A machine's table is raised by a vertical screw that a handwheel turns through crossed gears, and this part is the gear on the screw, needed 150 times a year. It takes 7.1 N m from a right-handed pinion with 10 teeth, normal module 2 mm and a 45 degree helix, whose horizontal axis passes 36.77 mm from the screw's. From the level of that axis, the screw has a 24 mm shoulder 12 mm down, with a 17 mm seat and a 5 mm key above it, and a 17 x 30 mm thrust bearing begins 12 mm up; a weight of 3.3 kN passes through the gear from bearing to shoulder, in grease, inside a 52 mm bore.

The centre distance fixes the teeth: 36.77 x cos 45° = 26 for both gears, less the pinion's 10, leaves 16. With axes at 90 degrees, this gear also needs a right-handed 45 degree helix.

Its pitch radius is 22.6 mm, so the teeth see 7.1 / 0.0226 = 314 N. Crossed helical teeth touch at a point and slide along each other, so I turn the blank from tempered 42CrMo4, hob it and nitride it for wear. The teeth are thinned by 0.2 mm for backlash.

The gear is 24 mm wide and fills the space between shoulder and bearing, so no spacer is needed. The weight presses on the shoulder with about 3,300 / (0.785 x (24² - 18²)) = 17 N/mm². The tip diameter of 49.3 mm clears the housing by 1.4 mm all round. The bore is ground after nitriding, and its keyway leaves 9 mm of steel under the teeth.

The part in build123d (millimetres):

```python
"""Lift wheel."""

from math import acos, atan2, cos, degrees, pi, radians, sin, tan
from build123d import *

CUT = Mode.SUBTRACT
KEYS = {16: (5, 5, 3, 2.3), 17: (5, 5, 3, 2.3), 24: (8, 7, 4, 3.3)}  # shaft: width, height, depth in shaft, in hub


def about(middle, width):
    return (middle - width / 2, middle + width / 2)


GEAR_MODULE = 2
GEAR_HELIX = 45
GEAR_WIDTH = 24
GEAR_BACKLASH = 0.2
WHEEL_TEETH = 16


def block(x, y, z, mode=Mode.ADD):
    """A box between two values on each axis."""
    with Locations((sum(x) / 2, sum(y) / 2, sum(z) / 2)):
        Box(abs(x[1] - x[0]), abs(y[1] - y[0]), abs(z[1] - z[0]), mode=mode)


def outline(points, plane=Plane.XY):
    """A polygon; a third number rounds that corner."""
    area = sum(a[0] * b[1] - b[0] * a[1] for a, b in zip(points, [*points[1:], points[0]]))
    with BuildSketch(plane) as sketch:
        Polygon(*[p[:2] for p in (points if area > 0 else points[::-1])], align=None)
        for u, v, radius in (p for p in points if len(p) == 3):
            fillet(sketch.vertices().sort_by_distance((u, v, 0))[0], radius)
    return sketch.sketch


def turned(profile, mode=Mode.ADD):
    """A body of revolution about z through (diameter, z), closed along the axis."""
    points = [(0, profile[0][1]), *[(d / 2, *rest) for d, *rest in profile], (0, profile[-1][1])]
    revolve(outline(points, Plane.XZ), Axis.Z, mode=mode)


def stepped(start, *steps, edge=0, mode=Mode.ADD):
    """Diameters along z, each (diameter, z of its end); edge chamfers both ends."""
    profile = [p for (d, z), z0 in zip(steps, [start, *[s[1] for s in steps]]) for p in ((d, z0), (d, z))]
    if edge:
        (d0, z0), (d1, z1), grow = profile[0], profile[-1], 2 * edge * (1 if mode == CUT else -1)
        profile = [(d0 + grow, z0), (d0, z0 + edge), *profile[1:-1], (d1, z1 - edge), (d1 + grow, z1)]
    turned(profile, mode)


def keyed_bore(d, span):
    stepped(span[0], (d + 0.02, span[1]), edge=0.5, mode=CUT)
    block((0, d / 2 + KEYS[d][3]), about(0, KEYS[d][0]), span, CUT)


def helical_gear(teeth, turn):
    """Right-handed involute teeth about z; at z = 0 a tooth points to the angle turn."""
    slant = cos(radians(GEAR_HELIX))
    pitch, pressure = GEAR_MODULE * teeth / 2 / slant, atan2(tan(radians(20)), slant)
    base, root, tip = pitch * cos(pressure), pitch - 1.25 * GEAR_MODULE, pitch + GEAR_MODULE
    twist = degrees(GEAR_WIDTH * tan(radians(GEAR_HELIX)) / pitch)

    def flank(r, tooth, side):
        roll = acos(min(base / r, 1))
        half = pi / 2 / teeth - GEAR_BACKLASH / 2 / pitch + tan(pressure) - pressure - tan(roll) + roll
        angle = radians(turn - twist / 2) + 2 * pi * tooth / teeth + side * half
        return (r * cos(angle), r * sin(angle))

    radii = [root + (tip - root) * k / 5 for k in range(6)]
    with BuildSketch(Plane.XY.offset(-GEAR_WIDTH / 2)) as sketch:
        with BuildLine():
            for tooth in range(teeth):
                Spline(*[flank(r, tooth, -1) for r in radii])
                RadiusArc(flank(tip, tooth, -1), flank(tip, tooth, 1), -tip)
                Spline(*[flank(r, tooth, 1) for r in radii[::-1]])
                RadiusArc(flank(root, tooth, 1), flank(root, tooth + 1, -1), -root)
        make_face()
    return Solid.extrude_linear_with_rotation(sketch.sketch.face(), (0, 0, -GEAR_WIDTH / 2), (0, 0, GEAR_WIDTH), twist)


with BuildPart() as part:
    add(helical_gear(WHEEL_TEETH, 180 / WHEEL_TEETH))
    keyed_bore(17, about(0, GEAR_WIDTH))

result = part.part
```
